- Job: turned by a worm, it winds in a rope that pulls a slide against a return spring. Fifty worm turns make one turn, and each worm turn draws in 0.8 mm of rope, within 1%.
- Datum: wheel axis, with y = 0 in the plane of the worm's axis.
- Worm: hardened steel, single start, right-hand, module 0.3, 14.5 degrees, 4.2 mm pitch diameter, 9.6 mm away.
- Shaft: 3 mm. The bearings' inner rings, 4.3 mm across, stand at y = -1.7 and y = 9.2.
- Rope: 0.6 mm, leaves at y = 7.6 and wraps up to 242 degrees. Its flat eye, 4 mm wide, takes an M2 screw. The rope's 1.5 mm barrel, 2.8 mm long, lies 3.4 mm beside that screw.
- A fixed finger stands 7.3 mm from the axis beyond y = 6.7.
- Rope pull: 55 N running, 110 N stalled.
- 900 a year.

Fifty turns at 0.8 mm make 40 mm of rope a turn, so the rope's centre runs on 12.7 mm: π × 12.7 / 50 = 0.798 mm. Wheel and drum are one piece of phosphor bronze, which runs well on hard steel, and no joint between them has to carry torque.

The blank is turned, with a 16.2 mm rim hollowed to a 1.8 mm radius. A hob of the worm's size then cuts 50 teeth that wrap round the worm, and they are lapped.

The drum is 14 mm across, 0.3 mm clear of the finger. One ring groove, 0.8 mm wide and 0.95 mm deep, is enough because the rope wraps less than a turn. A milled flat 5.4 mm from the axis seats the eye beside the groove, and a step in the groove takes the barrel's pull. The bore is 3.03 mm, for bonding on the shaft. Small 4.2 mm collars touch only the bearings' inner rings.

The part in FreeCAD (millimetres):

```python
"""Worm wheel. It is drawn about z: the brief's y is z here."""

import FreeCAD as App
import Part
from FreeCAD import Vector
from math import acos, atan, cos, degrees, pi, radians, sin, sqrt, tan

DOWN = Vector(0, 0, -1)
BACK = Vector(-1, 0, 0)
LEAD_IN = 0.3
MODULE, TEETH, PRESSURE = 0.3, 50, 14.5  # two teeth share the load, each on a line 2 long: 400 MPa at the rope's running 55 N, 570 at its stalled 110
BACKLASH = 0.035  # as set; the return spring keeps one flank loaded, so no motion is lost
WORM_D = 4.8
WORM_PD = WORM_D - 2 * MODULE
LEAD = pi * MODULE
LEAD_ANGLE = degrees(atan(MODULE / WORM_PD))
WHEEL_PD = MODULE * TEETH / cos(radians(LEAD_ANGLE))
WHEEL_D, WHEEL_W, THROAT_R, CENTRES = 16.2, 2.6, WORM_PD / 2 - MODULE, (WHEEL_PD + WORM_PD) / 2  # throat
AXLE_BORE = 3.03
DRUM_D, DRUM_END, COLLAR_D, COLLAR_W = 14, 8.8, 4.2, 0.4
CABLE_D, CAPSTAN_D, CABLE_Y, GROOVE_W = 0.6, 12.7, 7.6, 0.8
CLAMP_Y, CLAMP_FLAT, CLAMP_FLAT_W = 4.2, 5.4, 4.4  # a flat right across the drum seats the rope's eye, whose barrel butts on a step in the groove
BARREL_L = 2.8


def both(size):
    return (-size, size)


def drill(point, d, depth, way=DOWN):
    return Part.makeCylinder(d / 2, depth, point, way)


def lead_in(point, d, way=DOWN):
    return Part.makeCone(d / 2 + LEAD_IN, d / 2, LEAD_IN, point, way)


def block(xs, ys, zs):
    """A block between the given limits."""
    return Part.makeBox(xs[1] - xs[0], ys[1] - ys[0], zs[1] - zs[0], Vector(xs[0], ys[0], zs[0]))


def turned(profile):
    """A profile of (diameter, z) points, turned about z."""
    points = [Vector(d / 2, 0, z) for d, z in profile]
    face = Part.Face(Part.makePolygon(points + points[:1]))
    return face.revolve(Vector(0, 0, 0), Vector(0, 0, 1), 360)


def throat_rise(z):
    """How far the worm's pitch circle falls back from the wheel, at z from the middle of the face."""
    return WORM_PD / 2 - sqrt(WORM_PD ** 2 / 4 - z ** 2)


def tooth_gap(z):
    """The section at z of the gap that the worm enters: involute flanks, shifted outward by the throat's rise and turned by the worm's lead."""
    pitch, pressure, rise = WHEEL_PD / 2, radians(PRESSURE), throat_rise(z)
    involute = lambda a: tan(a) - a
    half = lambda r: (LEAD / 2 + BACKLASH - 2 * rise * tan(pressure)) / WHEEL_PD - involute(pressure) + involute(acos(min(1, pitch * cos(pressure) / r)))
    turn = lambda r: MODULE * atan(z / (CENTRES - r)) / WHEEL_PD - pi / TEETH
    root, tip = CENTRES - sqrt((WORM_D / 2 + MODULE / 4) ** 2 - z ** 2), pitch + rise + 1.5 * MODULE
    polar = lambda r, a: Vector(r * cos(a), r * sin(a), z)
    right, left = [[polar(r, turn(r) + side * half(r)) for r in (root, pitch + rise, tip)] for side in (-1, 1)]
    return Part.Wire([
        Part.Arc(*right).toShape(),
        Part.LineSegment(right[2], left[2]).toShape(),
        Part.Arc(left[2], left[1], left[0]).toShape(),
        Part.LineSegment(left[0], right[0]).toShape(),
    ])


half, first, last = WHEEL_W / 2, -WHEEL_W / 2 - COLLAR_W, DRUM_END + COLLAR_W
wheel = turned([(0, first), (COLLAR_D, first), (COLLAR_D, -half), (WHEEL_D, -half), (WHEEL_D, half), (DRUM_D, half), (DRUM_D, DRUM_END - LEAD_IN), (DRUM_D - 2 * LEAD_IN, DRUM_END),
                (COLLAR_D, DRUM_END), (COLLAR_D, last), (0, last)])

# the throat, and the rope's groove
wheel = wheel.cut(Part.makeTorus(CENTRES, THROAT_R))
wheel = wheel.cut(turned([(d, CABLE_Y + side * GROOVE_W / 2) for d, side in ((CAPSTAN_D - CABLE_D, -1), (WHEEL_D, -1), (WHEEL_D, 1), (CAPSTAN_D - CABLE_D, 1))]))

# half a tooth round, so that the seam of the turned faces falls in a gap and splits no tooth
wheel = wheel.rotated(Vector(0, 0, 0), Vector(0, 0, 1), -180 / TEETH)
gap = Part.makeLoft([tooth_gap(k * half / 2) for k in range(-2, 3)], True, False, False, 8)
wheel = wheel.cut([gap.rotated(Vector(0, 0, 0), Vector(0, 0, 1), i * 360 / TEETH) for i in range(TEETH)])

# axle bore with a lead-in
top = Vector(0, 0, last)
wheel = wheel.cut(drill(top, AXLE_BORE, last - first))
wheel = wheel.cut(lead_in(top, AXLE_BORE))

# seat of the rope's eye and of its barrel
eye = block((CLAMP_FLAT, DRUM_D), both(DRUM_D), [CLAMP_Y + s for s in both(CLAMP_FLAT_W / 2)])
barrel = block((CLAMP_FLAT, DRUM_D), (-BARREL_L / 2, DRUM_D), (CLAMP_Y, last))
wheel = wheel.cut(eye.fuse(barrel).removeSplitter())
wheel = wheel.cut(drill(Vector(CLAMP_FLAT, 0, CLAMP_Y), 2, CLAMP_FLAT, BACK))

result = wheel
Part.show(result)
```
